This part closes the open side of a moulded 690 V switch pole and of the fuse chamber in front of it; x runs forward and y up from the rotor axis, z outward from the housing's edge, and the next pole starts at z = 2 with 1 mm long, 2.2 mm thick pegs at (-17.5, 42) and (17.5, -42). It carries the rotor's 26 mm journal, whose drum ends at z = -6.7, meets four sleeves bored 7.1 mm at x ±11.4, y ±35.7, two of them holding M4 screws, and clears a fuse body that reaches z = 0.9 between x 38.5 and 60.5, y ±28. Two interlock slides cross its plane at x 26.5 to 29.5, y ±43.7 to ±46.2. The fuse cover's legs slide in with outer faces at y ±48 and catch windows, 5.3 x 3.3 mm, at x 55.5, y ±38; live metal reaches the seam, earthed metal lies behind the housing's rear wall (inner face x = -31) and, as two steel feet 1.5 mm thick, against the end pole's edge beside this wall, at x -33 to -21, y ±34 to ±51, and 14 mm of surface path must part them, on 60,000 pieces a year.

The wall insulates, bears the rotor and holds the fuse cover, so I mould it in flame-retardant glass-filled polyamide, with a straight pull parted on the inner face. It is 2 mm thick, which fills the space to the next pole, and thins to 1 mm beside the fuse, whose body needs 0.9.

A collar 6.5 mm deep lengthens the rotor's bearing to 8.5 mm and stops 0.2 short of the drum. Spigots 12 mm long enter the four sleeves, so a surface path to a screw must first run down them. Behind the rear seam stands a tongue 6.5 mm deep and 1.3 thick: over it the path is 6.5 + 1.3 + 6.5 = 14.3 mm. The peg holes are blind, 1.2 mm deep, so no path leads through them.

Rails 2.1 mm deep lie outside the cover's legs, and two ridges 1.2 mm high with sloping flanks take its catches.

The part in FreeCAD (millimetres):

```python
"""Side wall."""

import math

import FreeCAD as App
import Part
from FreeCAD import Vector

DRAFT, WALL, PLAY = 0.6, 2, 0.2
CORNER, ROOT = WALL / 2, WALL / 4  # inside radii between walls and at ribs
AXIS_DEPTH = 33
PITCH, HALF_HEIGHT, FRONT = 23.5, 50, 75
POLE = PITCH - WALL
POLE_FRONT, POLE_TOP, SHELF = 38, 46.2, 43
JOURNAL_R = 13
STACK_X = 11.4
STACK_Y = 35.7
STACK_HOLE_R = 2.25
SLEEVE_BORE_R = 3.55
SPIGOT = 12
HEAD_SINK = 0.8
PEGS, PEG_R, BLIND = [(-17.5, 42), (17.5, -42)], 1.2, 1.2
FOOT_DEPTH = 12
FOOT_START = 34
WALL_FRONT, RIM_BACK, RIM_STEP = 69.5, 67, 35
REAR_PORT, FRONT_PORT, PORT_SIZE = (-28, 19), (25.5, 2.5), (3, 2)
TONGUE, TONGUE_DEPTH = 1.3, 6.5
KNIFE_Z = 8.5
ROTOR_HALF = 6.3
PAD_X = 36
PAD_START = 28
BAY = 22.5  # takes A3 links up to 22.2 across and 92 over the tags
FLUE_BACK = -19
SHROUD_WIDTH = 17
SHROUD_KEY = 1.5
TROUGH_END = 60
LEDGES = [(-8.4, -4.5), (2, 21.4)]
RAIL_START, RAIL_Y, RAIL = 30, 48.6, 2.1
CATCH_X = 55.5
CATCH_Y = 38
CATCH_WIDTH = 4.5
CATCH_HEIGHT = 1.2
SLIDE_Y = 43.7


def span(x0, x1, y0, y1, z0, z1):
    return Part.makeBox(x1 - x0, y1 - y0, z1 - z0, Vector(x0, y0, z0))


def block(at, size, z0, z1):
    """A box centred on a place in the XY plane."""
    (x, y), (length, width) = at, size
    return span(x - length / 2, x + length / 2, y - width / 2, y + width / 2, z0, z1)


def paired(points):
    """The points, followed by their mirror images in the X axis."""
    return [*points, *((x, -y, *radius) for x, y, *radius in reversed(points))]


def both_sides(shape):
    return [shape, shape.mirror(Vector(0, 0, 0), Vector(0, 1, 0))]


def directions(points):
    """The corners of a polygon, each with the directions of the sides before and after it."""
    corners = [Vector(point[0], point[1], 0) for point in points]
    following = corners[1:] + corners[:1]
    sides = [(b - a).normalize() for a, b in zip(corners, following)]
    return [(corner, sides[i - 1], sides[i]) for i, corner in enumerate(corners)]


def contour(points, z=0):
    """The edges of a polygon; a point's third number is the radius of that right-angled corner."""
    corners = []
    for point, (corner, before, after) in zip(points, directions(points)):
        corner = corner + Vector(0, 0, z)
        if len(point) == 3:
            radius = point[2]
            middle = corner + (after - before) * (radius * (1 - math.sqrt(0.5)))
            corners.append((corner - before * radius, middle, corner + after * radius))
        else:
            corners.append((corner,))
    edges = []
    for corner, following in zip(corners, corners[1:] + corners[:1]):
        if len(corner) == 3:
            edges.append(Part.Arc(*corner).toShape())
        edges.append(Part.makeLine(corner[-1], following[0]))
    return edges


def prism(points, height):
    return Part.Face(Part.Wire(contour(points))).extrude(Vector(0, 0, height))


def drafted(points, depth):
    """Extends a right-angled, counter-clockwise contour down from z = 0, narrowing by the mould's draft."""
    inset = depth * math.tan(math.radians(DRAFT))
    up = Vector(0, 0, 1)
    narrowed = []
    for point, (corner, before, after) in zip(points, directions(points)):
        corner = corner + up.cross(before + after) * inset
        turn = before.cross(after).z  # 1 at outside corners, -1 at inside corners
        narrowed.append((corner.x, corner.y, *(radius - turn * inset for radius in point[2:])))
    root, tip = contour(points), contour(narrowed, -depth)
    faces = [Part.Face(Part.Wire(root)), Part.Face(Part.Wire(tip))]
    for upper, lower in zip(root, tip):
        a, b = upper.valueAt(upper.FirstParameter), upper.valueAt(upper.LastParameter)
        c, d = lower.valueAt(lower.FirstParameter), lower.valueAt(lower.LastParameter)
        if isinstance(upper.Curve, Part.Circle):
            angle = math.degrees(upper.LastParameter - upper.FirstParameter)
            faces.append(Part.makeLine(a, c).revolve(upper.Curve.Center, upper.Curve.Axis, angle))
        else:
            faces.append(Part.Face(Part.makePolygon([a, b, d, c, a])))
    return Part.Solid(Part.Shell(faces))


def drafted_disc(at, radius, z, depth):
    """A round boss or bore down from z, narrowing by the mould's draft."""
    end = radius - depth * math.tan(math.radians(DRAFT))
    return Part.makeCone(radius, end, depth, Vector(*at, z), Vector(0, 0, -1))


SLEEVES = paired([(-STACK_X, STACK_Y), (STACK_X, STACK_Y)])
STACK_SCREWS = SLEEVES[::2]


def tongue_plan():
    back, flue = WALL + PLAY - AXIS_DEPTH, FLUE_BACK + PLAY
    return paired([(back + TONGUE, 30.8 - TONGUE, CORNER), (flue + TONGUE, 30.8 - TONGUE, CORNER),
                   (flue + TONGUE, 40), (flue, 40), (flue, 30.8, 0.7), (back, 30.8, TONGUE)])


def chamber_wall(start):
    """The outline of a wall of the fuse chamber, forward of start."""
    return [(start, HALF_HEIGHT), (RIM_BACK - 0.3, HALF_HEIGHT), (RIM_BACK - 0.3, RIM_STEP + 3), (WALL_FRONT, RIM_STEP)]


edge = FOOT_DEPTH - AXIS_DEPTH + PLAY
rail = [(RAIL_START, RAIL_Y + 0.8), (RAIL_START + 2, HALF_HEIGHT)]
wall = prism(paired([(-AXIS_DEPTH, FOOT_START - PLAY), (edge, FOOT_START - PLAY, 2), (edge, POLE_TOP, 2), (24, POLE_TOP),
                     (24, SLIDE_Y - PLAY), (RAIL_START, SLIDE_Y - PLAY), rail[0], *chamber_wall(rail[1][0])]), WALL)
wall = wall.cut(Part.makeCylinder(1, WALL, Vector(WALL_FRONT - 3.5, 0, 0)))

# screw seats and knock-outs
seat = WALL - HEAD_SINK
cuts = [Part.makeCylinder(4.5, HEAD_SINK, Vector(*at, seat)) for at in STACK_SCREWS]
knock_out = block((27.25, 40), (9.5, 9), seat, WALL).cut(block((27.25, 41), (7.5, 9), seat, WALL))
cuts += both_sides(knock_out)

# ports and peg holes are blind, so that no creepage path leads through them
cuts += [Part.makeCylinder(PEG_R, BLIND, Vector(*at, WALL - BLIND)) for at in PEGS]
cuts += [block(at, PORT_SIZE, WALL - BLIND, WALL) for at in paired([REAR_PORT, FRONT_PORT])]

# room for the fuse's body
cuts.append(span(POLE_FRONT + 0.5, FRONT, -PAD_START - 2.5, PAD_START + 2.5, 0, BAY - POLE))
wall = wall.cut(cuts)

# rails over the fuse cover's legs
ribs = both_sides(prism([(RAIL_START, RAIL_Y), *rail, (TROUGH_END - 0.5, HALF_HEIGHT), (TROUGH_END - 0.5, RAIL_Y)], -RAIL))

# ridges for its catches
base = 3.9 / 2
crest = base - CATCH_HEIGHT / math.tan(math.radians(40))
y = CATCH_Y - CATCH_WIDTH / 2
ridge = Part.Face(Part.makePolygon([Vector(CATCH_X - base, y, 0), Vector(CATCH_X + base, y, 0),
                                    Vector(CATCH_X + crest, y, -CATCH_HEIGHT), Vector(CATCH_X - crest, y, -CATCH_HEIGHT),
                                    Vector(CATCH_X - base, y, 0)]))
ribs += both_sides(ridge.extrude(Vector(0, CATCH_WIDTH, 0)))

# ribs close the gaps beside the terminal shrouds
ribs += both_sides(span(LEDGES[0][0], LEDGES[1][1], SHELF + SHROUD_KEY + PLAY, POLE_TOP,
                        (PITCH + SHROUD_WIDTH) / 2 + 0.15 - POLE, 0))
wall = wall.fuse(ribs).removeSplitter()

# Rotor bearing, and spigots that insulate the four sleeves
collar = POLE - KNIFE_Z - ROTOR_HALF - PLAY
for places, outer, inner, length in (([(0, 0)], JOURNAL_R + WALL, JOURNAL_R + PLAY, collar),
                                     (STACK_SCREWS, SLEEVE_BORE_R - 0.1, STACK_HOLE_R, SPIGOT),
                                     (SLEEVES[1::2], SLEEVE_BORE_R - 0.1, SLEEVE_BORE_R - 1, SPIGOT)):
    wall = wall.fuse([drafted_disc(at, outer, 0, length) for at in places])
    wall = wall.cut([drafted_disc(at, inner, WALL, length + WALL) for at in places])
wall = wall.cut([Part.makeCone(0, SLEEVE_BORE_R + PLAY, SLEEVE_BORE_R, Vector(*at, WALL - SLEEVE_BORE_R))
                 for at in SLEEVES[1::2]])

# a tongue behind the seam keeps live parts 14 mm from feet and back plate
wall = wall.fuse(drafted(tongue_plan(), TONGUE_DEPTH)).removeSplitter()

inside = max((f for f in wall.Faces if abs(f.CenterOfMass.z) < 0.1), key=lambda f: f.Area)
inner_wires = [w for w in inside.Wires if not w.isSame(inside.OuterWire)]
wall = wall.makeFillet(ROOT, [e for w in inner_wires for e in w.Edges if e.CenterOfMass.x < PAD_X])

result = wall
Part.show(result)
```
